- Two panes, one on each side, keep hands out of a conveyor tunnel that leads into a robot's cage. Operators should see the parts passing.
- Height datum: the belt's upper face. Length datum: midway between two posts.
- Posts: 30 mm wide, 1245 mm apart between centres.
- Top rail: 30 mm profile from 287 to 317 mm above the belt. Its outer face is flat and flush with the posts.
- The conveyor's side profile ends 3 mm above the belt, 30 mm further in.
- Along the tunnel, a sheet box begins at -607.5 mm and the cage's wall at +640 mm.
- Load: own weight and a push by hand.
- 300 a year in total.

People must see in but not reach in, and may knock the pane with a crate, so it is polycarbonate. The load is light, but 4 mm is stiff enough only if the lower edge is held too. Hung from the rail alone, with 284 mm free, the pane bends by about 50 mm at its lower edge under a push of 100 N, even if its whole length shares the load.

The pane hangs from the rail's outer face, bonded over the rail's full 30 mm height. Along 1220 mm, that gives 36,600 mm² for a pane of under 2 kg. Bonding needs no holes, which could start cracks.

Its lower edge is level with the conveyor's side profile, 3 mm above the belt. As the frame is drawn, the 30 mm slot between them is open from below and lets a hand and arm into the tunnel: for a long slot over 20 mm wide, ISO 13857 asks for 850 mm to the danger. So the designer of the tunnel's frame is asked to add a 30 mm profile, 1215 mm long, on each side before the panes are fitted, screwed between the posts from 12 mm below to 18 mm above the belt's upper face. It fills the slot, and the pane's lowest 15 mm is bonded to it, which also holds the lower edge against a push. At one end the pane stops 1.5 mm before the sheet box; at the other it overlaps the post by 6.5 mm and stays 26 mm clear of the cage wall.

It is a plain rectangle, 1220 x 314 mm, with 5 mm corners, routed from flat sheet. The same pane fits both sides.

The part in FreeCAD (millimetres):

```python
"""Tunnel side pane. z = 0 is the floor, and the belt's upper face lies at z = 1127; x = 0 is midway between the posts."""

import FreeCAD as App
import Part
from FreeCAD import Vector

TUNNEL_Z = 1414
PROFILE = 30

pane = Part.makeBox(614 + 606, 4, TUNNEL_Z + PROFILE - 1130, Vector(-606, -2, 1130))  # the lowest 15 mm is bonded to the profile that fills the slot beside the conveyor
corners = [e for e in pane.Edges if abs(e.Vertexes[0].Y - e.Vertexes[-1].Y) > 1]
pane = pane.makeFillet(5, corners)

result = pane
Part.show(result)
```
